Each of a stone saw's two rail beams needs both ends closed, which makes 240 pieces a year. Take the rail's seat as zero height. The beam's top flange, 180 mm wide and 15 mm thick, has its upper face at -4 mm; its lower flange is as wide and ends at -174 mm. Between the two, along the middle, runs a box section 60 mm wide and 140 mm high, open at both ends.

On top of the closed end, from zero upward, a 10 mm thick upright plate is welded on. It carries a buffer at +45 mm. If the bridge is driven against its buffers, each pushes outward along the beam with up to 7.5 kN. Spray and stone grit reach the spot.

This is a plain plate, 180 x 174 x 10 mm, laser-cut from S235 and painted with the beam. It covers both flanges, so the box is shut against spray, and rises 4 mm over the top flange to meet the upright plate at the rail's level.

The buffer's push sets the thickness. It acts 49 mm above the weld at the top flange, so the plate bends there with 7,500 x 49 = 368 Nm. A section of 180 x 10 mm has a modulus of 3,000 mm3, which gives 122 MPa, about half the yield. The same 10 mm as the upright lets the two meet flush.

It needs no holes: everything is welded to it.

The part in CadQuery (millimetres):

```python
"""Rail end."""

import cadquery as cq

BED = 4
RAIL_Z, FLANGE_W, TOP_FLANGE_T, LOW_FLANGE_T, WEB = 1690, 180, 15, 15, (60, 140, 5)
FLANGE_TOP = RAIL_Z - BED
FLANGE_Z = FLANGE_TOP - TOP_FLANGE_T
WEB_Z = FLANGE_Z - WEB[1]
RAIL_BEAM_Z, RAIL_END_T = WEB_Z - LOW_FLANGE_T, 10

result = (
    cq.Workplane("XY")
    .box(FLANGE_W, RAIL_END_T, RAIL_Z - RAIL_BEAM_Z, centered=(True, False, False))
    .translate((0, -RAIL_END_T, RAIL_BEAM_Z - RAIL_Z))
)
```
